On our wall meter the front cover and the module cover meet in a seam across the face. Your part keeps dust and splashing water out of it (IP54).

Datum: the middle of the seam, at the flat rim of the base. The module cover's inner face forms an arch: 65.5 mm to each side at the rim, leaning in by 1 degree, with its roof 24.5 mm above the rim. A lip on the front cover follows this arch 2.8 mm inside it and stands 4 mm out from that cover's end wall. The seal lives in the space between, and the outer 1 mm of each end stands on the rim.

The module cover is pressed on from the front after the seal is in place, and comes off at service visits; the seal must stay behind on the front cover. Closing force should be low, as two small screws hold that cover. We need 200,000 a year.

The seal has to fill a 2.8 mm gap along an arch, yield easily and stay on one cover. Soft closed-cell EPDM foam does this with less closing force than solid rubber; open-cell foam would let water through at so light a squeeze. Self-adhesive sheet also fixes itself to the front cover's end wall.

The shape is flat, so a steel-rule die cuts it whole, without joints at the corners. The sheet is 4 mm thick, the same as the lip's reach, so the lip backs it over its full depth.

The band is cut 4.3 mm wide: 0.75 mm more than the gap on each side. Fitted, it is squeezed to 2.8 mm, by 35%. The two feet also reach 0.75 mm past the rim, so that they press on the base where the seams meet.

Overall the arch is 132.5 mm wide and 26 mm high. Its legs lean in by the same 1 degree as the cover, which keeps the squeeze even. The outer corners have a radius of 1.5 mm, the inner ones 1 mm.

The part in CadQuery (millimetres):

```python
"""Seam seal.

X = 0 is the middle of the seam. Y points to the front and starts at the wall
behind the meter, so the rim of the base (the brief's datum) is at Y = SEAM = 36.
"""

import math
import cadquery as cq

HALF = 68
SEAM = 36
FRONT = 63
WALL = 2.5
DRAFT = 1
ROOF = FRONT - WALL
FOAM_SQUEEZE = 0.75
FOAM_T = 4
FOAM_ROOM = 2.8


def seam_arch(inset, radius, foot):
    """The room in the module cover, seen from below."""
    x = HALF - WALL - inset
    top_x = x - (ROOF - SEAM) * math.tan(math.radians(DRAFT))
    top_y = ROOF - inset
    return (
        cq.Workplane("XY")
        .polyline([(x, foot), (top_x, top_y), (-top_x, top_y), (-x, foot)])
        .close()
        .extrude(FOAM_T)
        .edges("|Z and >Y")
        .fillet(radius)
    )


foot = SEAM - FOAM_SQUEEZE
seal = seam_arch(-FOAM_SQUEEZE, 1.5, foot).cut(seam_arch(FOAM_ROOM + FOAM_SQUEEZE, 1, foot))

result = seal
```
